The power switch of a toy quadcopter sits inside the hull, where a finger can hardly work it, and this small piece brings it to the outside. From the belly's outer face as z = 0, with z up into the hull, the floor of the hull is 1.0 mm thick and has a slot 6.9 mm long and 5.5 mm wide. The switch's case is 3.6 mm wide, and its underside is at z = 1.4. From it a knob 1.5 mm square reaches down to z = −0.6 and moves 2 mm along the slot. The piece has to be worked by a thumb, and must not fall out if it comes off the knob. The ground is 10.7 mm below the belly. One per aircraft, 100,000 a year.

The knob stands only 0.6 mm out of the belly, too little for a thumb to push. I press a thumb piece on it, 4.4 x 5 mm, standing 1.6 mm out of the belly with three ribs of 0.4 mm for grip. Its socket is 1.45 mm square for the 1.5 mm knob.

If the press fit lets go, wings inside the hull hold the piece: they are 7.2 mm across, wider than the 5.5 mm slot. They ride 0.1 mm above the floor, and a recess between them clears the switch's case, since there is only 0.4 mm between case and floor.

In the slot it has 0.25 mm at each end of the 2 mm stroke, so the switch's own stops end the movement. It is injection moulded in ABS, parted just under the wings, and needs no slide.

CAD program (build123d, mm):

```python
"""Switch slider."""

import functools
from build123d import *

WALL = 1.0
DRAFT = 1.0
PLAY = 0.1
GRIP = 0.05
BELLY_Z = 10.7
BOARD_Z = 15.6
SWITCH_W = 3.6
SWITCH_H = 3.5
KNOB_W = 1.5
KNOB_H = 2
SLIDER_L, SLIDER_W, SLIDER_PROUD, SLIDER_WINGS = 4.4, 5, 1.6, 7.2  # the thumb piece under the belly
BASE = (Align.CENTER, Align.CENTER, Align.MIN)
HANG = (Align.CENTER, Align.CENTER, Align.MAX)


@functools.cache
def make_switch_slider():
    """Ribbed thumb piece on the switch's knob; its wings keep it in the hull. z = 0 is the belly's outside."""
    case_z = BOARD_Z - SWITCH_H - BELLY_Z
    with BuildPart() as slider:
        with BuildSketch(Plane.XY.offset(WALL + 2 * PLAY)):
            RectangleRounded(SLIDER_L, SLIDER_W, 0.6)
        extrude(amount=-WALL - 2 * PLAY - SLIDER_PROUD, taper=DRAFT)
        with BuildSketch(Plane.XY.offset(WALL + PLAY)):
            RectangleRounded(SLIDER_L, SLIDER_WINGS, 0.6)
        extrude(amount=WALL)
        with BuildSketch(Plane.XY.offset(-SLIDER_PROUD)):
            with GridLocations(1.4, 0, 3, 1):
                Rectangle(0.9, SLIDER_W - 1)
        extrude(amount=-0.4, taper=20)
        with Locations((0, 0, case_z - PLAY)):
            Box(SLIDER_L, SWITCH_W + 4 * PLAY, WALL, align=BASE, mode=Mode.SUBTRACT)
            Box(KNOB_W - GRIP, KNOB_W - GRIP, KNOB_H - PLAY, align=HANG, mode=Mode.SUBTRACT)
    return slider.part


result = make_switch_slider()
```
